Sample boxes of 133 × 133 mm stand three across and three deep on this removable shelf in a freezer at −80 °C, loaded with up to 20 kg. The chamber is 430 wide and 425 deep from back wall to closed door; four wall clips carry the shelf, each 5 wide with a flat top reaching 11 in from the side wall, centred 10 and 416 mm in front of the back wall. A user in gloves must lift it out without tools, yet a box dragged forward must not bring it along, and it is wiped with ethanol and may be autoclaved; 4,000 a year.

Autoclaving and ethanol point to stainless 304, and a flat top lets boxes slide. The shelf is laser cut from 1.52 sheet and folded down 10 on all four sides, 427 wide and 421 deep, which leaves 3 mm across the chamber.

Each side flange spans 406 between clips and carries half of 200 N: 100 × 406 / 8 = 5,075 N mm. The flange alone has a section modulus of 25.3 mm³, so it sees 201 MPa at most; the top sheet lowers that.

The ends of the side flanges are notched 4 high. The shelf settles over its clips by that much, and the shoulders stand 0.75 from them, so it cannot slide either way. Lifting it 4 mm frees it. Front and rear flanges keep their full depth and stiffen the sheet across its width.

CAD program (build123d, mm):

```python
"""Shelf, drawn about its own middle, front toward -y, with the flanges' lower edges at z = 0.

ROOM_BACK, SLOT_Y and SHELF_Y are measured back from the outer face of the closed door.
"""

from itertools import pairwise
from build123d import *

ROOM_BACK = 513
SLOT_Y = (97, 503)
CLIP_W = 5
SHELF_W, SHELF_D, SHELF_H, SHELF_T = 427, 421, 10, 1.52
SHELF_NOTCH, NOTCH_PLAY = 4, 0.75  # the shelf drops between its clips, and must be lifted to come out
SHELF_Y = ROOM_BACK - 2 - SHELF_D / 2
X, Y, Z = (1, 0, 0), (0, 1, 0), (0, 0, 1)
CUT = Mode.SUBTRACT


def block(xs, ys, zs, mode=Mode.ADD):
    with Locations(tuple(sum(span) / 2 for span in (xs, ys, zs))):
        Box(*[abs(b - a) for a, b in (xs, ys, zs)], mode=mode)


def fold(way, span, t, *corners, r=None):
    """Sheet bent at the corners with an inside radius of r, or else t; it lies left of their line."""
    r = r or t
    line = [Vector(p) for p in corners]
    normals = [(b - a).normalized().rotate(Axis.Z, 90) for a, b in pairwise(line)]
    turns = list(pairwise([normals[0], *normals, normals[-1]]))
    other = [p + (a + b) * t / (1 + a.dot(b)) for p, (a, b) in zip(line, turns)]
    plane = {X: Plane.YZ, Y: Plane.XZ, Z: Plane.XY}[way]
    with BuildSketch(Plane(Vector(way) * span[0], plane.x_dir, plane.z_dir)) as section:
        Polygon(*line, *other[::-1], align=None)
        for p, q, (a, b) in list(zip(line, other, turns))[1:-1]:
            for corner, radius in zip((p, q) if a.cross(b).Z > 0 else (q, p), (r + t, r)):
                fillet(section.vertices().sort_by_distance(corner)[0], radius)
    extrude(section.sketch, amount=span[1] - span[0], dir=way)


x, y, bend = SHELF_W / 2, SHELF_D / 2, 2 * SHELF_T
with BuildPart() as shelf:
    fold(Y, (bend - y, y - bend), SHELF_T, (x, 0), (x, SHELF_H), (-x, SHELF_H), (-x, 0))
    for s, clip in zip((-1, 1), SLOT_Y):
        block((-x, x), (s * y, clip - SHELF_Y - s * (CLIP_W / 2 + NOTCH_PLAY)), (0, SHELF_NOTCH), CUT)
    fold(X, (bend - x, x - bend), SHELF_T, (y, 0), (y, SHELF_H), (-y, SHELF_H), (-y, 0))

result = shelf.part
```
